A transformer's core is earthed through a copper rod that is taken out when the core's insulation is tested. The rod needs an insulated handle.

- The rod is M8 threaded copper, 256 mm long; the datum is its middle.
- Two insulating stands hold it. Their inner faces are 92 mm to each side of the datum, and nuts outside pull them inward.
- No bare copper may show between the stands.
- A gloved hand must get round the handle. The rod's axis lies 80 mm above a steel beam.
- The handle must not turn or slide on the rod.
- Indoors, warm and dusty.
- One per transformer, 300 a year.

Epoxy cast straight onto the rod fills its thread, so the handle can't slide unless it turns. Against turning, the resin's bond holds it. A torque of 10 N·m, about as much as an M8 copper rod stands, puts 10,000 / (π × 8 × 184 × 4) = 0.54 MPa on the bond, and epoxy on clean copper bears several MPa. The rod is therefore degreased before casting, and no second fastening is needed. At 300 a year a simple two-part mould is enough; an injection tool would hardly pay.

The handle is 52 mm in diameter and 166 mm long, wide enough for a gloved hand. It leaves 80 − 26 = 54 mm to the beam for the fingers. The ends are rounded to 4 mm.

A neck 18 mm in diameter continues 9 mm past each end, to a total of 184 mm. That is the distance between the stands, so the copper is covered all the way. The necks also give the outer nuts something to pull the stands against, and the stands aren't bent inward. With 5 mm of resin round the rod, the necks stay slim and keep the handle's broad ends off the stands.

The part in FreeCAD (millimetres):

```python
"""Core link grip."""

import FreeCAD as App
import Part
from FreeCAD import Vector

CORE_LINK_M = 8
GRIP_D = 52
GRIP_L = 166
GRIP_R = 4
GRIP_NECK_D = 18
STAND_X = 100
STAND_T = 16


def make_core_link_grip():
    """Black resin, cast round the copper rod that earths the core."""
    grip = Part.makeCylinder(GRIP_D / 2, GRIP_L, Vector(0, 0, -GRIP_L / 2))
    rims = [e for e in grip.Edges if isinstance(e.Curve, Part.Circle)]
    grip = grip.makeFillet(GRIP_R, rims)

    neck_l = 2 * STAND_X - STAND_T
    neck = Part.makeCylinder(GRIP_NECK_D / 2, neck_l, Vector(0, 0, -neck_l / 2))
    grip = grip.fuse(neck).removeSplitter()

    bore = Part.makeCylinder(CORE_LINK_M / 2, 2 * STAND_X, Vector(0, 0, -STAND_X))
    return grip.cut(bore).removeSplitter()


result = make_core_link_grip()
Part.show(result)
```
